To bend a robot's wrist, a shaft must drive a 45-tooth ring gear at 22.5 to 1, passing its axis at an offset of 26.5 mm, 7 mm above its pitch plane. The gear's teeth, cut for a right-hand thread, lie between 74 and 92 mm diameter with a 4 mm pitch and 30° flanks, and at 65 N m they push the shaft endwise with 2.3 kN. Measured along the shaft from the gear's axis, two 17 x 40 x 13.25 mm taper bearings have their cups' backs at 59 and 119.5 mm, a 12 mm lip seal sits at 121 to 128, and a 12 mm clamp coupling grips from 182 to 195; a 65 mm disc turns round the gear's axis, its top 2 mm below the shaft's axis. The shaft runs in oil; 3,000 are made each year.

A ratio of 22.5 on 45 teeth means two thread starts, so the pinion is a cylindrical worm-like thread of 16 mm diameter and 8 mm lead. It can be cut on a lathe, with no gear generator.

The thread begins 27 mm from the gear's axis, where it just clears the 65 mm disc. At 16 mm it also slips through the front 17 mm bearing, which is pressed on over it; the rear one goes on over the tail. A 23 mm collar between the bearings takes the thrust in both directions.

Behind the thread, an 11.4 mm neck with 3 mm fillets lets the tool run out. It is the weakest section: if the endwise and separating forces add up, about 38 N m bends it with 260 MPa, which tempered 42CrMo4 bears.

Only the thread is hardened. The seats are then ground true to it, and the pinion is lapped with its own gear. The 12 mm tail ends in a 2 mm long lead-in for the seal's lip.

The part in CadQuery (millimetres):

```python
"""J5 hypoid pinion."""

import math
import cadquery as cq

K5 = 0.01
EDGE = 0.4
SEAL_NOSE = 2  # ISO 6194: what the lead-in takes off a shaft of up to 20 mm
SHIM = 0.5

BEARING_D, BEARING_W = 17, 13.25  # 30203
STARTS, PITCH, PINION_R, FLANK = 2, 4, 7, 29
TOOTH_TOP = 0.25
THREAD_ROOT = 0.3
NECK_FILLET = 3
THREAD_D = 2 * (PINION_R + TOOTH_TOP * PITCH)
NECK_D = 2 * (PINION_R - THREAD_ROOT * PITCH) - 0.2
NEAR, FAR = 59, 120 - SHIM
NECK_START, NECK_END = 40, 50  # where the thread runs out
TAIL_D, TAIL_END = 12 - 0.02, 195
START, COLLAR_D = 27, 23

thread_r, seat_r, collar_r, tail_r = THREAD_D / 2, (BEARING_D + K5) / 2, COLLAR_D / 2, TAIL_D / 2
neck_middle = (NECK_START + NECK_END) / 2
collar_start, collar_end = NEAR + BEARING_W, FAR - BEARING_W
seat_end = FAR - 1

neck = (
    cq.Workplane("XZ")
    .placeSketch(
        cq.Sketch()
        .push([(NECK_D / 2 + 2 * NECK_FILLET, neck_middle)])
        .rect(4 * NECK_FILLET, NECK_END - NECK_START)
        .reset()
        .vertices()
        .fillet(NECK_FILLET)
    )
    .revolve()
)

shaft = (
    cq.Workplane("XZ")
    .polyline([
        (0, neck_middle),
        (seat_r, neck_middle),
        (seat_r, collar_start),
        (collar_r - EDGE, collar_start),
        (collar_r, collar_start + EDGE),
        (collar_r, collar_end - EDGE),
        (collar_r - EDGE, collar_end),
        (seat_r, collar_end),
        (seat_r, seat_end - EDGE),
        (seat_r - EDGE, seat_end),
        (tail_r, seat_end),
        # The lead-in of 1 in 2 on the end that is pushed through a lip seal
        (tail_r, TAIL_END - SEAL_NOSE),
        (tail_r - SEAL_NOSE / 2, TAIL_END),
        (0, TAIL_END),
    ])
    .close()
    .revolve()
    .cut(neck)
)

thread = (
    cq.Workplane("XZ")
    .polyline([
        (0, START),
        (thread_r - EDGE, START),
        (thread_r, START + EDGE),
        (thread_r, neck_middle),
        (0, neck_middle),
    ])
    .close()
    .revolve()
    .cut(neck)
)


def groove_half_width(radius):
    return PITCH / 4 + (radius - PINION_R) * math.tan(math.radians(FLANK))


# A right-hand thread with a crest on +x at each whole pitch.
lead = PITCH * STARTS
root, top = PINION_R - THREAD_ROOT * PITCH, thread_r + 0.1
turn = (
    cq.Workplane("XZ")
    .polyline([
        (top, groove_half_width(top)),
        (root, groove_half_width(root)),
        (root, -groove_half_width(root)),
        (top, -groove_half_width(top)),
    ])
    .close()
    .sweep(cq.Wire.makeHelix(lead, lead, PINION_R), isFrenet=True)
    .rotate((0, 0, 0), (0, 0, 1), 90)
)
first = PITCH / 2 + lead / 4
for k in range(math.floor((START - lead - first) / PITCH), math.ceil((neck_middle - first) / PITCH)):
    thread = thread.cut(turn.translate((0, 0, first + k * PITCH)))

result = thread.union(shaft)
```
